- Root section of a spring-lifted support arm; the lifting springs work inside it.
- Datum: distance along the tube's axis from the arm's pivot.
- Root end: a lug with a shoulder at 16 and a spigot of 31.94 up to 40. A 4 mm dowel stands 3 out of the shoulder, 18.1 below the axis, and sets the tube's angle.
- Far end: a bent aluminium tube, 34.9 outside and 31.7 inside, butts at 200. It is bored 33.34 for 45.5.
- A 10 mm cross pin passes through both sides and travels from 51 to 144. With slack springs it lies at 149.
- A loose spring plate with two ears 13 wide must stop with its far face at 89. It rests there with 17 N.
- A slider sleeve of 31.4 runs inside.
- Load: 28 N m of twist, 45 N m of bending about the pin's direction, 1.05 kN along the tube.
- Hands touch it. 300 a year.

The cross pin needs a long slot in each side, and two slots turn a stiff tube into two half shells. Under 28 N m of twist I estimate 450 MPa in them, still to be tested. Bending adds little, as the slots lie at its neutral axis. Aluminium 6061-T6 would yield at about 275 MPa, and 7075-T6, at about 500 MPa, leaves too little margin over an untested estimate. So I take drawn 42CrMo4 tube, bought quenched and tempered with a yield of about 750 MPa. Nothing has to be hardened after machining, which could warp the open shells.

The slots are 11.4 wide and run from 37 to 176, so the pin never meets an end. Up to 89.5 they are 14 wide. The step there, 1.3 on each edge, stops the plate's ears.

Left sharp, the edges of the slots and the notch would cut hands, and so would the root end's outer edge. The slots' inner edges would also scrape the slider's sleeve. So all are broken by 0.3. The root end's edge is chamfered on the lathe, which leaves a ring 0.75 wide to bear on the lug's shoulder, at 14 MPa under the 1.05 kN. The slots and the notch are deburred by hand after milling, inside and out. The model shows these edges square, so a note on the drawing asks for the break. At the step it leaves about 1 of the 1.6 wall, plenty to stop the plate's 17 N.

Outside and bore match the bent tube at 34.9 and 31.7. The spigot is turned to 33.2 and is 45 long, which leaves a thin film for adhesive. The root is bored to 32 for the lug, and a notch takes the dowel.

The model, in FreeCAD:

```python
"""Slotted tube. Along z, from the lift pivot; +y points down, and the cross pin lies along x."""

import FreeCAD as App
import Part
from FreeCAD import Vector

TUBE_D = 34.9
TUBE_WALL = 1.6
TUBE_FROM = 16
SPLICE_Y = 200
SPLICE_L = 45
SPLICE_D = 33.2
TUBE_SLOT = (37, 176)
TUBE_SLOT_W = 11.4
TUBE_BORE = TUBE_D - 2 * TUBE_WALL
LUG_SEAT = 32
LUG_END = 40
LUG_PIN = (4, 10)
LUG_PIN_IN = 7
LUG_NOTCH = 3.969
EDGE_BREAK = 0.3  # turned on the root end; slots and notch are drawn square and deburred to it by hand, inside and out
EAR_SLOT_W, EAR_SLOT_END, EAR_SLOT_R = 14, 89.5, 1.6  # the slots' rear part is wider; the plate's ears run in it and stop at its end


def turned(profile):
    """A solid of revolution about z from (radius, z) corners."""
    points = [Vector(radius, 0, z) for radius, z in profile]
    face = Part.Face(Part.makePolygon(points + points[:1]))
    return face.revolve(Vector(0, 0, 0), Vector(0, 0, 1), 360)


def ear_slot(corner=EAR_SLOT_R):
    """The wide part of both slots, through the tube along x."""
    half = EAR_SLOT_W / 2
    slot = Part.makeBox(2 * TUBE_D, EAR_SLOT_W, EAR_SLOT_END - TUBE_SLOT[0], Vector(-TUBE_D, -half, TUBE_SLOT[0]))
    for z, radius in ((TUBE_SLOT[0], half - 0.5), (EAR_SLOT_END, corner)):
        edges = [e for e in slot.Edges if abs(e.CenterOfMass.x) < 1e-4 and abs(e.BoundBox.ZMin - z) < 1e-3 and abs(e.BoundBox.ZMax - z) < 1e-3]
        slot = slot.makeFillet(radius, edges)
    return slot


def round_end(across, start, end, width):
    """A flat face along z, square at its start and round at its end."""
    side = across * (width / 2)
    low, high = Vector(0, 0, start), Vector(0, 0, end - width / 2)
    return Part.Face(Part.Wire([
        Part.LineSegment(low - side, low + side).toShape(),
        Part.LineSegment(low + side, high + side).toShape(),
        Part.Arc(high + side, Vector(0, 0, end), high - side).toShape(),
        Part.LineSegment(high - side, low - side).toShape(),
    ]))


r, R, seat, spigot_r, end = TUBE_BORE / 2, TUBE_D / 2, LUG_SEAT / 2, SPLICE_D / 2, SPLICE_Y + SPLICE_L
tube = turned([(seat + 0.4, TUBE_FROM), (R - EDGE_BREAK, TUBE_FROM), (R, TUBE_FROM + EDGE_BREAK), (R, SPLICE_Y), (spigot_r, SPLICE_Y), (spigot_r, end - 0.3), (spigot_r - 0.3, end), (r, end), (r, LUG_END + 1), (seat, LUG_END + 0.5), (seat, TUBE_FROM + 0.4)])

# the narrow slot starts inside the ear slot
slot = round_end(Vector(0, 1, 0), EAR_SLOT_END - EAR_SLOT_W, TUBE_SLOT[1], TUBE_SLOT_W)
slot.translate(Vector(-TUBE_D, 0, 0))
tube = tube.cut(ear_slot()).cut(slot.extrude(Vector(2 * TUBE_D, 0, 0)))

# the notch is open at the root end, on the +y side only
notch_end = TUBE_FROM + LUG_PIN[1] - LUG_PIN_IN + LUG_NOTCH / 2
notch = round_end(Vector(1, 0, 0), TUBE_FROM - LUG_NOTCH, notch_end, LUG_NOTCH)
tube = tube.cut(notch.extrude(Vector(0, TUBE_D, 0)))

result = tube
Part.show(result)
```
